The side brush of a cleaning robot has a soft rubber hub. A hard centre piece must join that hub to the drive shaft, and let the owner pull the brush off to clear hair.

Datum: the shaft's end face. Millimetres, positive toward the floor.
- Shaft: 7 mm end face with a socket 4.2 square, 9 deep, narrowing to 3.98. Two windows in opposite flats, 2.4 wide, run from −5 to −8.
- Rubber hub: hexagonal hole, 6.4 across flats, from 0.4 to 4.6; then a round recess, 9.7 across, to 6.2.
- Floor at 8.
- Torque: 0.04 N m running, 0.19 at a jam.
- Holds in use, releases by hand at roughly 20 N, many times over.
- Wet floors.
- 300,000 a year.

Repeated snapping calls for a springy plastic that takes up little water, so this is injection-moulded acetal.

From the floor upward it has three sections. A head 10 across and 1.8 high fills the hub's recess and stays 1.6 off the floor. A hexagon of 6.6 squeezes into the 6.4 rubber hole and turns the hub. A 3.9 mm square stem, 8.4 long, takes the torque from the socket.

A 1.3 mm slit splits the stem into two prongs, each 1.3 thick. A barb on each stands 0.55 proud and catches in a window. To pass the socket each prong bends about 0.46 over some 6 mm, a strain of at most 1.5 × 1.3 × 0.46/6² = 2.5%. The prongs' tips lie 2.4 beyond the barbs' crests, so each moves 0.46 × (1 + 1.5 × 2.4/6) = 0.74. In a slit 1.3 wide throughout they would meet first, after 0.65, and the last of the bend would take far more force. So the slit widens from 1.3 at the crests, at −6, to 1.7 at the tips. That leaves each tip 0.85 − 0.74 = 0.11 of room, and makes it 1.1 thick. The barbs' holding faces slope, so a pull of about 18 N should free them; that is to be tested.

The piece is moulded lying down, so slit and barbs both draw straight.

The model, in build123d:

```python
"""Brush core. Its square stem is slit into two prongs, whose barbs snap into the windows of the shaft and are meant to let go at about 18 N.
Z = 96 is the shaft's end face, and +z points to the floor."""

import math
from build123d import *

DRAFT = 1
BRUSH_TOP = 102.4
BRUSH_CORE_D = 10
BRUSH_SQUARE = 4.2
BRUSH_SHAFT_END = 96
BRUSH_CATCH_Z = 91


def polar(r, angle, at=(0, 0)):
    return at[0] + r * math.cos(math.radians(angle)), at[1] + r * math.sin(math.radians(angle))


def poly(*corners):
    """A polygon; a corner (x, y, r) is rounded."""
    if sum(a[0] * b[1] - a[1] * b[0] for a, b in zip(corners, corners[1:] + corners[:1])) < 0:
        corners = corners[::-1]
    with BuildSketch() as sketch:
        Polygon(*[c[:2] for c in corners], align=None)
        for c in corners:
            if len(c) > 2 and c[2]:
                fillet(sketch.vertices().sort_by_distance((c[0], c[1], 0))[0], c[2])
    return sketch.sketch


def rect(x0, x1, y0, y1, r=0):
    return poly((x0, y0, r), (x1, y0, r), (x1, y1, r), (x0, y1, r))


def plate(length, width, r=0, at=(0, 0), angle=0):
    return Pos(*at) * Rot(Z=angle) * rect(-length / 2, length / 2, -width / 2, width / 2, r)


def hexagon(across_flats):
    return poly(*[polar(across_flats / math.sqrt(3), 60 * k) for k in range(6)])


def prisms(outlines, z0, z1, draft=DRAFT):
    """Each outline, as it is at z0, extruded to z1 and narrowing by the draft."""
    solids, way = [], math.copysign(1, z1 - z0)
    for outline in outlines if isinstance(outlines, list) else [outlines]:
        for face in outline.faces():
            solid = Solid.extrude(Pos(Z=z0) * face, (0, 0, z1 - z0))
            sides = [f for f in solid.faces() if abs(f.normal_at().Z) < 0.5]
            solids.append(solid.draft(sides, Plane((0, 0, z0), z_dir=(0, 0, way)), draft) if draft else solid)
    return solids


def revolved(profile, *places):
    """The profile (radius, z[, corner radius]) turned about z at each place."""
    solid = Solid.revolve(Plane.XZ * poly(*profile).face(), 360, Axis.Z)
    return [Pos(*p) * solid for p in places or [(0, 0)]]


def pad(outlines, z0, z1, draft=DRAFT, on=Plane.XY):
    add([on * s for s in prisms(outlines, z0, z1, draft)])


def pocket(outlines, z0, z1, draft=DRAFT, on=Plane.XY):
    add([on * s for s in prisms(outlines, z0, z1, draft)], mode=Mode.SUBTRACT)


def turned(profile, *places, mode=Mode.ADD):
    add(revolved(profile, *places), mode=mode)


half, tip, catch = BRUSH_SQUARE / 2 - 0.15, BRUSH_CATCH_Z - 3.4, BRUSH_CATCH_Z
with BuildPart() as core:
    turned([(0, BRUSH_TOP), (BRUSH_CORE_D / 2, BRUSH_TOP, 0.5), (BRUSH_CORE_D / 2, BRUSH_TOP - 1.8), (0, BRUSH_TOP - 1.8)])
    pad(hexagon(6.6), BRUSH_TOP - 1.8, BRUSH_SHAFT_END)
    pad(plate(2 * half, 2 * half, 0.5), BRUSH_SHAFT_END, tip, 0)
    pad([poly((s * 1.5, catch + 0.1), (s * half, catch + 0.1), (s * 2.5, catch - 0.8), (s * 2.5, catch - 1.2), (s * half, tip + 0.5), (s * 1.5, tip + 0.5)) for s in (1, -1)], -1, 1, 0, Plane.XZ)
    # From the barbs' crests the slit widens to 1.7 at the tips, which would otherwise meet before the barbs pass the socket
    pocket(poly((-0.65, BRUSH_TOP - 3.4, 0.6), (0.65, BRUSH_TOP - 3.4, 0.6), (0.65, catch - 1), (0.95, tip - 1.2), (-0.95, tip - 1.2), (-0.65, catch - 1)), -5, 5, 0, Plane.XZ)

result = core.part
```
